On a balancer arm, the main link is a 69.85 mm square tube with 4.76 mm walls, 1,170 mm long between pivots, and a lever plate on each side of its root turns it. This part lies between tube and lever plate and spreads the lever's moment along the tube. Measured from the pivot, a boss of 88.9 mm diameter passes through, and the lever plate, turned 1.5° from the tube's line, covers a half-height of 58 mm at the pivot, falling to 49 mm where it ends 110 mm along the tube; with the arm blocked at full air pressure each side carries 2.0 kN m at the pivot, and 120 parts are needed a year.

The lever plate ends 110 mm along the tube. Welded straight to the thin wall, it would deliver its moment over that short length, so this plate carries it further out.

It tapers between two arcs, 60 mm radius at the pivot and 40 mm at a point 295 mm out. The moment falls along the link, and the height falls with it. The plate stands about 1 to 6 mm outside the lever plate, and at least 5 mm above and below the tube as far as its rounded tip, which leaves ledges for the tube's welds.

Where the lever plate ends, this one is 105 mm high and 7.94 mm thick. If the tube helped not at all, 1.8 kN m there would give 1.8 × 10⁶ / 14,670 = 123 MPa, well within S355. The rounded tip avoids a square weld end across the tube.

The 89.3 mm hole clears the boss by 0.2 mm all round for fitting and welding. The plate is laser-cut, with no further machining.

CAD program (build123d, mm):

```python
"""Fish plate."""

from math import sqrt
from build123d import *

T8 = 7.94
BOSS_D = 88.9
FISH_T, FISH_R, FISH_L, FISH_TIP_R = T8, 60, 295, 40
PZ = (0, 0, 1)


def tapered_outline(r0, x1, r1):
    """Two circles, at the origin and at x1, and the tangents between them."""
    lean = (r0 - r1) / x1
    with BuildSketch() as outline:
        with BuildLine():
            big = ThreePointArc((r0 * lean, r0 * sqrt(1 - lean ** 2)), (-r0 * x1 / abs(x1), 0), (r0 * lean, -r0 * sqrt(1 - lean ** 2)))
            small = ThreePointArc((x1 + r1 * lean, r1 * sqrt(1 - lean ** 2)), (x1 + r1 * x1 / abs(x1), 0), (x1 + r1 * lean, -r1 * sqrt(1 - lean ** 2)))
            Line(big @ 0, small @ 0)
            Line(big @ 1, small @ 1)
        make_face()
    return outline.sketch


with BuildPart() as plate:
    extrude(tapered_outline(FISH_R, FISH_L, FISH_TIP_R), FISH_T, dir=PZ)
    Hole(BOSS_D / 2 + 0.2)

result = plate.part
```
